Wires that cross a robotic finger's joints break at their solder if they are free to move. This part holds them down on a flat surface beside the joint. Datum: the fixing hole, an M1.6 thread in the surface; x along the wires, z across them.

- Wires: a bundle of three, 1.8 mm wide and 1.35 mm high, running parallel to x at z 2.7.
- In some places, soldered motor pins stand at z 4.4. Their solder spreads toward the wires and is up to 0.3 mm high.
- Room: 2.2 mm above the surface, under a rubber skin, and 3.5 mm along x.
- Screw: M1.6, with a head 2.5 mm across and 0.9 mm high.
- The wires flex each time the joint moves, through up to 115 degrees.
- Indoor use, with some grease about.
- 1,000 a year.

A metal clip this close to soldered pins could short them, so the clamp is PA6, injection moulded. It has one section along its whole 3 mm length, apart from the screw hole and the recess round it, which keeps the mould simple.

The foot is 0.6 mm thick at the screw, low enough for the screw's head under the skin. From it a bridge rises to 1.85 mm and spans the wires. Its groove is 1.8 mm wide and 1.25 mm deep, 0.1 mm less than the bundle's height, so the screw squeezes the wires without cutting them. The groove's upper corners are rounded by 0.6 mm.

The screw's head reaches 1.25 mm from the hole's centre, and the bridge's wall stands at 1.2 mm, so a plain wall would foul the head by 0.05 mm. The wall therefore has a recess 2.7 mm in diameter round the hole, from the top of the foot upward, which clears the head by 0.1 mm and leaves the wall 0.45 mm thick there.

The far leg ends 0.4 mm above the surface, so that the bridge bears on the wires instead of on that leg. The solder round the motor pins is up to 0.3 mm high: a leg that ended at 0.3 mm would have no clearance over it, and this one has 0.1 mm.

The model, in CadQuery:

```python
"""Wire clamp. The surface is y = 0, and the fixing hole is at z = -2.2, so the brief's z is 2.2 more than the z here."""

import cadquery as cq

BOARD_SCREW_Z = -2.2
BOSS_D = 3
CHAIN_Z = 0.5
CLAMP_L, CLAMP_H, CLAMP_FOOT, CLAMP_WALL, CLAMP_GROOVE = 3, 1.85, 0.6, 0.6, (1.8, 1.25)  # the groove is 0.1 lower than the bundle of three wires

wide, deep = CLAMP_GROOVE
z0, z1 = CHAIN_Z - wide / 2, CHAIN_Z + wide / 2
foot_end = BOARD_SCREW_Z - BOSS_D / 2

# A foot under the screw, and a bridge that presses the wires down on the surface, y = 0
body = (
    cq.Workplane("YZ")
    .polyline([
        (0, foot_end),
        (CLAMP_FOOT, foot_end),
        (CLAMP_FOOT, z0 - CLAMP_WALL),
        (CLAMP_H, z0 - CLAMP_WALL),
        (CLAMP_H, z1 + CLAMP_WALL),
        (0, z1 + CLAMP_WALL),
    ])
    .close()
    .extrude(CLAMP_L / 2, both=True)
    .edges("|X and >Y")
    .fillet(0.5)
)

groove = (
    cq.Workplane("XY")
    .box(CLAMP_L, deep, wide, centered=(True, False, True))
    .edges("|X and >Y")
    .fillet(0.6)
    .translate((0, 0, CHAIN_Z))
)

screw_hole = cq.Workplane("XZ", origin=(0, 0, BOARD_SCREW_Z)).circle(1.7 / 2).extrude(-CLAMP_FOOT)
# a recess in the bridge's wall for the screw's head, 2.5 across
head_recess = cq.Workplane("XZ", origin=(0, CLAMP_FOOT, BOARD_SCREW_Z)).circle(2.7 / 2).extrude(-CLAMP_H)

# its free leg ends 0.4 above the surface, which clears the highest solder on the motor's pins by 0.1
leg_gap = (
    cq.Workplane("XY")
    .box(CLAMP_L, 0.4, wide, centered=(True, False, False))
    .translate((0, 0, CHAIN_Z))
)

result = body.cut(groove).cut(screw_hole).cut(head_recess).cut(leg_gap)
```
